This door closes the left bay of a laboratory cabinet that houses coolant and cooling units. It's opened for refilling and cleaning.

Measured from the cabinet's outer left face (x) and its underside (z):
- The bay's opening runs from x = 18 to 601 and starts at z = 18.
- The neighbouring door begins at x = 614, and a drawer front at z = 548. Visible joints should be 3 to 4 mm.
- Two concealed hinges are given. Their 35 mm cups are 11.5 mm deep and centred on x = 22.5, at z = 100 and z = 460. Each cup's two screws sit 6 mm further in, 24 mm above and below its centre, and reach 13.4 mm into the door.
- The door's back stands 2.5 mm in front of the carcass.
- It swings 105° and carries only its own weight.
- Build rate: 300 a year.

The hinges decide the thickness. A cup hole 12 mm deep in 18 mm MDF leaves 6 mm of face, and the screws' pilot holes stop 4 mm short of it.

The panel is 608 x 533 mm. It starts at x = 2 and z = 12, laps the opening's lower edge by 6 mm, and leaves 4 mm to the next door and 3 mm to the drawer front. At about 750 kg/m³ it weighs 4.4 kg. Its centre hangs 283 mm from the cups, so with hinges 360 mm apart the upper one is pulled with 43 x 283 / 360 = 34 N, which two wood screws hold easily.

The board is routed with its cup holes, the pilot and handle holes are drilled in a jig, and everything is lacquered, because coolant is handled behind it. The cup holes come within 2.7 mm of the door's edge, so they need a sharp cutter.

The door is pulled open by a bar handle, because the joints of 3 and 4 mm admit no finger, nor does the 2.5 mm gap behind its lower edge. Two 4.5 mm through holes take the M4 screws of a 128 mm handle, at x = 570, z = 380 and 508. A handle of 0.1 kg adds only 1 x 548 / 360 = 1.5 N to the upper hinge's pull.

The model, in FreeCAD:

```python
"""Cabinet left door. x = 0 lies 7 mm to the right of the cabinet's outer left face, y = 0 on the carcass's front, and z = 0 on the cabinet's underside."""

import FreeCAD as App
import Part
from FreeCAD import Vector

Y = Vector(0, 1, 0)

BOARD = 18
CABINET_X = (-7, 967)
INNER_X = (CABINET_X[0] + BOARD, CABINET_X[1] - BOARD)
DOOR_GAP = 2.5  # between the carcass and a shut door
LEFT_DOOR_X = (CABINET_X[0] + 2, 603)
CABINET_DOOR_Z = 12
LEFT_DOOR_TOP = 545
HINGE_Z = (100, 460)  # 35 mm cup hinges
HINGE_CUP = 35
HINGE_CUP_DEPTH = 11.5
HINGE_MIDDLE = 4.5
HINGE_CUP_SCREW_D, HINGE_CUP_SCREW_LENGTH = 3.5, 16
HINGE_CUP_SCREWS = [Vector(INNER_X[0] + HINGE_MIDDLE + 6, -DOOR_GAP + 2.6, z + dz) for z in HINGE_Z for dz in (-24, 24)]
HANDLE_X, HANDLE_Z, HANDLE_HOLE = LEFT_DOOR_X[1] - 40, (380, 508), 4.5  # for the M4 screws of a 128 mm bar handle


def holes(d, starts, way, depth):
    return [Part.makeCylinder(d / 2, depth, start, way) for start in starts]


def pilot(d, length, seats, way, share=0.7):
    """Pilot holes for screws that cut their own thread."""
    return holes(round(share * d + 0.05, 1), seats, way, length + 0.5)


x = LEFT_DOOR_X
top = LEFT_DOOR_TOP

door = Part.makeBox(x[1] - x[0], BOARD, top - CABINET_DOOR_Z, Vector(x[0], -DOOR_GAP - BOARD, CABINET_DOOR_Z))
cuts = holes(HINGE_CUP + 0.6, [Vector(INNER_X[0] + HINGE_MIDDLE, -DOOR_GAP, z) for z in HINGE_Z], -Y, HINGE_CUP_DEPTH + 0.5)
cuts += pilot(HINGE_CUP_SCREW_D, HINGE_CUP_SCREW_LENGTH, HINGE_CUP_SCREWS, -Y)
cuts += holes(HANDLE_HOLE, [Vector(HANDLE_X, -DOOR_GAP, z) for z in HANDLE_Z], -Y, BOARD)

result = door.cut(cuts)
Part.show(result)
```
